- Base inside a bench rocker's plastic housing. It carries the drive and should add at least 4.5 kg low down, against creeping.
- Datum: the point below the platform's centre; x across, y to the rear.
- Foot screws M5: x ±99.5, y -171 and 112.
- Drive stand, held by M5 x 20 screws from below: x ±43, y ±32.
- Belt-tension screws M5: x ±44, y 57, each pulling up 100 N.
- Circuit-board spacers with 6 mm M3 studs: x 40 and 100, y -147 and -57.
- Cable clips M4: (88, 70), (88, -10), (70, -168).
- Housing pegs, 11.6 mm at the root: (-70, -160), (60, 110).
- Air must pass over a 40 x 70 mm field of floor slots centred at (10, -135).
- Room: 218 mm between housing posts, y from -200 to 150.
- 1,500 a year.

Weight is wanted here, so one plate does the work of frame and ballast. Steel S235, 216 x 323 x 10 mm, comes to about 5.2 kg. It is laser-cut, drilled, tapped and zinc plated.

The 10 mm thickness also gives the M5 foot and tension screws a full thread without nuts, and leaves 10 mm of an M5 x 20 screw to enter the drive stand. The stand's holes are 5.5 mm clearance. The four M3 board threads are 7 mm deep, which takes the 6 mm studs, with a 2.5 mm drilling running on through the plate.

Two 12 mm holes drop over the housing's pegs, so the foot screws line up unseen. A 40 x 70 mm window leaves the floor slots open. The plate keeps 1 mm from the housing posts on each side.

CAD program (FreeCAD, mm):

```python
"""Chassis."""

import FreeCAD as App
import Part
from FreeCAD import Vector

FEET = [(x, y) for x in (-99.5, 99.5) for y in (-171, 112)]
PEGS = [(-70, -160), (60, 110)]
PEG_HOLE = 12
CHASSIS_W = 216
CHASSIS_Y = (-183, 140)
CHASSIS_T = 10
VENT_AT = (10, -135)
VENT_W = 40
VENT_L = 70
UPRIGHT_Y = 26
UPRIGHT_T = 12
UPRIGHT_FOOT_X = 43
BELT_Y = 57
LUG_X = 44
MAIN_AT = App.Placement(Vector(70, -102, 0), App.Rotation(Vector(0, 0, 1), 90))
MAIN_HOLES = (90, 60)
SPACER_THREAD = 7
CLIPS = [(88, 70), (88, -10), (70, -168)]
M5 = 5.5
SPACERS = [
    MAIN_AT.multVec(Vector(x * MAIN_HOLES[0] / 2, y * MAIN_HOLES[1] / 2, 0))
    for x in (-1, 1)
    for y in (-1, 1)
]
TENSION_SCREWS = [(-LUG_X, BELT_Y), (LUG_X, BELT_Y)]
UPRIGHT_FEET = [(x, y * (UPRIGHT_Y + UPRIGHT_T / 2)) for y in (-1, 1) for x in (-UPRIGHT_FOOT_X, UPRIGHT_FOOT_X)]


def rounded_plate(x, y, width, length, radius):
    """A plate of the chassis' thickness, centred on x, y, with rounded corners."""
    box = Part.makeBox(width, length, CHASSIS_T, Vector(x - width / 2, y - length / 2, 0))
    corners = [e for e in box.Edges if e.BoundBox.ZLength > CHASSIS_T / 2]
    return box.makeFillet(radius, corners)


chassis = rounded_plate(0, sum(CHASSIS_Y) / 2, CHASSIS_W, CHASSIS_Y[1] - CHASSIS_Y[0], 8)
chassis = chassis.cut(rounded_plate(*VENT_AT, VENT_W, VENT_L, 6))

for places, d in ((FEET + TENSION_SCREWS, 5), (UPRIGHT_FEET, M5), (CLIPS, 4), (SPACERS, 2.5), (PEGS, PEG_HOLE)):
    chassis = chassis.cut([Part.makeCylinder(d / 2, CHASSIS_T, Vector(*p)) for p in places])

chassis = chassis.cut(
    [Part.makeCylinder(1.5, SPACER_THREAD, p + Vector(0, 0, CHASSIS_T - SPACER_THREAD)) for p in SPACERS]
)

result = chassis
Part.show(result)
```
